A small brushed motor drives the first gear of a servo through this pinion. Take the motor's front face as z = 0.

The motor shaft is 1.0 mm, with a knurl raised to 1.08, and ends at z = 2.55. The motor's boss reaches z = 0.7. The wheel to be driven has 37 teeth of module 0.3, pressure angle 25 degrees, profile shift -0.4 and a tip diameter of 11.47. It lies 6.6 mm away, from z = 0.9 to 1.6, and is lowered into mesh from above after the pinion is on. Another wheel passes over at z = 3.2.

The reduction is 37:7. Stall torque is 2.4 mN m, free speed 14,300 rpm, in both directions, with grease. The pinion must stay on the shaft without glue. We fit 200,000 a year.

Seven teeth at module 0.3 leave very little metal: the root radius is 0.79 mm round a bore of 0.5 mm radius, so 0.29 mm of wall. That wall has to hold a press fit for life. Plastic would relax there, so I use brass C360, which also turns and hobs cleanly.

The blank is turned, drilled and parted in one chucking, then hobbed on its bore so that the teeth run true to the shaft.

At 25 degrees, teeth start to be undercut below about 11. Seven need a shift of 1 - 7/11.2 = 0.37, and the wheel's -0.4 pairs with +0.4 here. The tooth load is only 2.4 / 1.05 = 2.3 N.

The pinion is 1.7 mm long, from z = 0.85 to the shaft's end. The wheel needs only 0.7, and the rest gives the knurl more length to bite. A 0.3 mm chamfer on top leads the wheel into mesh, and a small countersink below starts the pinion on the shaft.

The part in FreeCAD (millimetres):

```python
"""Pinion. Brass; the knurl of the motor's shaft bites into its drilled bore.

Here z = 0 is the pinion's lower end, 0.85 above the motor's front face.
"""

import FreeCAD as App
import Part
from FreeCAD import Vector
from math import acos, cos, degrees, pi, radians, sin, tan

LEAD_IN = 0.3
PRESSURE_ANGLE, ROOT_ROUND = 25, 0.38  # the last one in modules
PINION_THINNING = 0.01  # room for centre error, runout and swelling; the wheel's teeth give the rest of it
MODULE, TEETH, SHIFT = 0.3, 7, 0.4
PINION_ADDENDUM, WHEEL_ADDENDUM = 1.24, 0.62
CLEARANCE = 0.26  # the motor's pinion can't float, so its wheel leaves more room
PINION_L = 1.7
PINION_SINK = 0.1
MOTOR_SHAFT_D = 1


def polar(r, angle):
    return Vector(r * cos(radians(angle)), r * sin(radians(angle)), 0)


def spline(points):
    curve = Part.BSplineCurve()
    curve.interpolate(points)
    return curve.toShape()


def tooth_radii(module, teeth, addendum, mate_addendum, clearance):
    """Root, pitch and tip radius."""
    pitch_r = module * teeth / 2
    return pitch_r - module * (mate_addendum + clearance), pitch_r, pitch_r + module * addendum


def gear_outline(module, teeth, shift, radii, thinning):
    """Involute spur teeth with fully rounded roots, and one tooth on +X."""
    root_r, pitch_r, tip_r = radii
    base_r = pitch_r * cos(radians(PRESSURE_ANGLE))
    thickness = module * (pi / 2 + 2 * shift * tan(radians(PRESSURE_ANGLE))) - thinning

    def involute(r):
        angle = acos(min(base_r / r, 1))
        return tan(angle) - angle

    def half(r):
        return degrees(thickness / 2 / pitch_r + involute(pitch_r) - involute(r))

    foot_r = max(base_r, root_r + ROOT_ROUND * module)
    flank = [foot_r + (tip_r - foot_r) * part for part in (0, 0.1, 0.35, 0.65, 1)]
    step = 360 / teeth
    edges = []
    for k in range(teeth):
        at = k * step
        edges += [
            spline([polar(r, at - half(r)) for r in flank]),
            Part.LineSegment(polar(tip_r, at - half(tip_r)), polar(tip_r, at + half(tip_r))).toShape(),
            spline([polar(r, at + half(r)) for r in flank[::-1]]),
            Part.Arc(polar(foot_r, at + half(foot_r)), polar(root_r, at + step / 2), polar(foot_r, at + step - half(foot_r))).toShape(),
        ]
    return Part.Face(Part.Wire(edges))


radii = tooth_radii(MODULE, TEETH, PINION_ADDENDUM, WHEEL_ADDENDUM, CLEARANCE)
tip_r = radii[2]
pinion = gear_outline(MODULE, TEETH, SHIFT, radii, PINION_THINNING).extrude(Vector(0, 0, PINION_L))
pinion = pinion.common(Part.makeCone(tip_r - LEAD_IN + PINION_L, tip_r - LEAD_IN, PINION_L))
pinion = pinion.cut(Part.makeCylinder(MOTOR_SHAFT_D / 2, PINION_L))
pinion = pinion.cut(Part.makeCone(MOTOR_SHAFT_D / 2 + PINION_SINK, MOTOR_SHAFT_D / 2, PINION_SINK))

result = pinion
Part.show(result)
```
